Four power wires leave a motor's frame through a rubber bush. The frame's wall is only 3 mm thick there, too short a passage to seal and steady the bush, so a seat is wanted on top of it.

Put the origin on the frame's outer flat, at the middle of the wires, z outward. The frame has a round-ended opening, 17 × 4 mm, there. The flat is 51 wide, along the opening; it ends 6 mm to the rear, and that joint must stay free. Toward the front there is room for 20 mm.

The bush has a round-ended stem of 17.3 × 4.3. Its shoulder, 18.6 × 7.4, must rest at z = 4, and a barb inside the frame draws it down. The joint to the frame has to keep out water jets (IP55). The frame reaches about 95 °C. 30,000 a year.

This is a small black seat with one shaped hole, made by the thousand, so it is injection moulded. Glass-filled PBT keeps its shape at 95 °C under the bush's squeeze.

It is 33 × 16 mm and 4 high, which lengthens the bush's passage from 3 to 7 mm. The footprint lies off centre: 6 mm behind the wires, flush with the end of the flat, and 10 in front. The spread gives the sealant a long rim to hold on the frame, 1.8 wide.

Solid, it would be a thick lump that sinks as it cools. It is cored from below to a top and outer wall of 1.8, with a collar round the opening, 1.0 thick at the foot and 1.1 under the top. The outer wall and the collar both stand on the frame, so the sealant has two lines to close.

The opening is 17 × 4 at the top, where it squeezes the stem by 0.3, and widens downward by 1° of draft.

The part in CadQuery (millimetres):

```python
"""Outlet base. z = 0 lies on the frame, and the origin is under the wires."""

import math
import cadquery as cq

MOULD_DRAFT = 1
LEAD_IN = 0.5
POCKET_R = 1
FRAME_AT, FRAME_L = 12, 82.5
BRACKET_AT = FRAME_AT + FRAME_L
OUTLET_AT, OUTLET_BASE, OUTLET_WALL, OUTLET_COLLAR = 88.5, (33, 16, 4), 1.8, 1.1
WINDOW = (17, 4)


def tan(degrees):
    return math.tan(math.radians(degrees))


def rounded_rect(width, length, radius):
    return cq.Sketch().rect(width, length).vertices().fillet(radius)


def level_edges(part, z):
    return part.edges().filter(lambda e: abs(e.Center().z - z) < 1e-3)


width, length, height = OUTLET_BASE
shift = BRACKET_AT - length / 2 - OUTLET_AT
base = (
    cq.Workplane("XY", origin=(0, -shift, 0))
    .placeSketch(rounded_rect(width, length, LEAD_IN))
    .extrude(height, taper=MOULD_DRAFT)
)

# cored from below
collar = (
    cq.Workplane("XY")
    .slot2D(WINDOW[0] + 2 * OUTLET_COLLAR, WINDOW[1] + 2 * OUTLET_COLLAR)
    .extrude(height - OUTLET_WALL, taper=-MOULD_DRAFT)
)
pocket = (
    cq.Workplane("XY", origin=(0, -shift, 0))
    .placeSketch(rounded_rect(width - 2 * OUTLET_WALL, length - 2 * OUTLET_WALL, POCKET_R))
    .extrude(height - OUTLET_WALL, taper=MOULD_DRAFT)
    .cut(collar)
)
base = base.cut(pocket)
base = level_edges(base, height - OUTLET_WALL).fillet(OUTLET_WALL / 4)

window = (
    cq.Workplane("XY")
    .slot2D(WINDOW[0] + 2 * height * tan(MOULD_DRAFT), WINDOW[1] + 2 * height * tan(MOULD_DRAFT))
    .extrude(height, taper=MOULD_DRAFT)
)

result = base.cut(window)
```
